In the middle of a robot's tool flange is a recess where tools centre, 31.5 mm in diameter. At its bottom lie six M5 screw heads and a grease plug, which must be kept clean but stay reachable for service.

Measured from the flange's front face, the 31.5 mm bore must stay free for the tool's spigot down to 6 mm. From 6 to 8 mm there is a groove of 32.5 mm diameter. Behind it the bore narrows to 30.4 mm, and the screw heads begin at 8.2 mm. Close the hole there. Coolant, chips and grease are all about; the flange turns at up to 600 degrees a second, and the arm may hang upside down. Fitters have no special tool for it. Plan on 400 a year.

It has to go in past a 31.5 mm bore, hold in a groove of 32.5 mm, and come out without a special tool. A rubber disc does all three: it is pushed in by thumb and prised out with a screwdriver. NBR stands the grease and coolant.

The disc is 33 mm in diameter, 0.5 mm more than the groove, so it sits tight all round and stays in when the flange spins or hangs upside down. It is 2 mm thick and fills the groove's width. The shoulder behind, 30.4 mm across, stops it 0.2 mm above the screw heads, and the full 6 mm in front stays free for the tool.

A flat disc needs no mould; a steel-rule die cuts it from sheet.

The part in build123d (millimetres):

```python
"""Flange plug. A rubber disc, tight in its groove over the flange's screws and the grease plug; it is prised out to reach them.
z = 0 is its inner face, 8 mm behind the flange's front face; z points out of the flange."""

import math
from build123d import *

TOOL_RECESS = 31.5


def up(z, x=0, y=0):
    return Plane((x, y, z), (1, 0, 0), (0, 0, 1))


def flipped(plane):
    """True where the plane is seen from the back. Places on a plane are always given as (x, y), (x, z) or (y, z)."""
    return plane.z_dir.dot(Vector(1, -1, 1)) < 0


def spots(plane, points):
    return [Plane(plane.from_local_coords((u, -v if flipped(plane) else v, 0)), plane.x_dir, plane.z_dir) for u, v in points]


def seen(plane, outline):
    return [(x, -y, r) for x, y, r in outline[::-1]] if flipped(plane) else outline


def tangents(outline):
    """An outline is a belt laid anticlockwise round circles; a negative radius is a hollow. Gives (centre, radius, normal in, normal out) for each."""
    def normal(a, b):
        angle = math.atan2(b[1] - a[1], b[0] - a[0]) - math.acos((a[2] - b[2]) / math.dist(a[:2], b[:2]))
        return Vector(math.cos(angle), math.sin(angle))
    normals = [normal(a, b) for a, b in zip(outline, outline[1:] + outline[:1])]
    return [(Vector(x, y), r, normals[k - 1], normals[k]) for k, (x, y, r) in enumerate(outline)]


def swing(r, a, b):
    angle = math.degrees(math.atan2(b.Y, b.X) - math.atan2(a.Y, a.X)) % 360
    return angle if r > 0 else angle - 360


def belt(outline):
    """The face inside an outline."""
    if len(outline) == 1:
        return Face(Wire.make_circle(outline[0][2], up(0, *outline[0][:2])))
    arcs, edges = tangents(outline), []
    for (c, r, a, b), (c2, r2, _, _) in zip(arcs, arcs[1:] + arcs[:1]):
        edges.append(Edge.make_three_point_arc(c + a * r, c + a.rotate(Axis.Z, swing(r, a, b) / 2) * r, c + b * r))
        edges.append(Edge.make_line(c + b * r, c2 + b * r2))
    return Face(Wire(edges))


def rod(plane, d, z0, z1):
    return Solid.make_cylinder(d / 2, z1 - z0, plane.offset(z0))


def prism(plane, outline, z0, z1):
    return Solid.extrude(plane.offset(z0) * belt(seen(plane, outline)), plane.z_dir * (z1 - z0))


def disc(r):
    return [(0, 0, r)]


def plate(outline, thick, holes=(), windows=()):
    """A flat piece from z = 0 up; holes are (places, diameter)."""
    add(Solid.extrude(outline if isinstance(outline, Face) else belt(outline), (0, 0, thick)))
    add([rod(p, d, 0, thick) for places, d in holes for p in spots(up(0), places)] + [prism(up(0), w, 0, thick) for w in windows], mode=Mode.SUBTRACT)


PLUG_THICK, PLUG_GROOVE = 2, TOOL_RECESS + 1

with BuildPart() as plug:
    plate(disc(PLUG_GROOVE / 2 + 0.25), PLUG_THICK)

result = plug.part
```
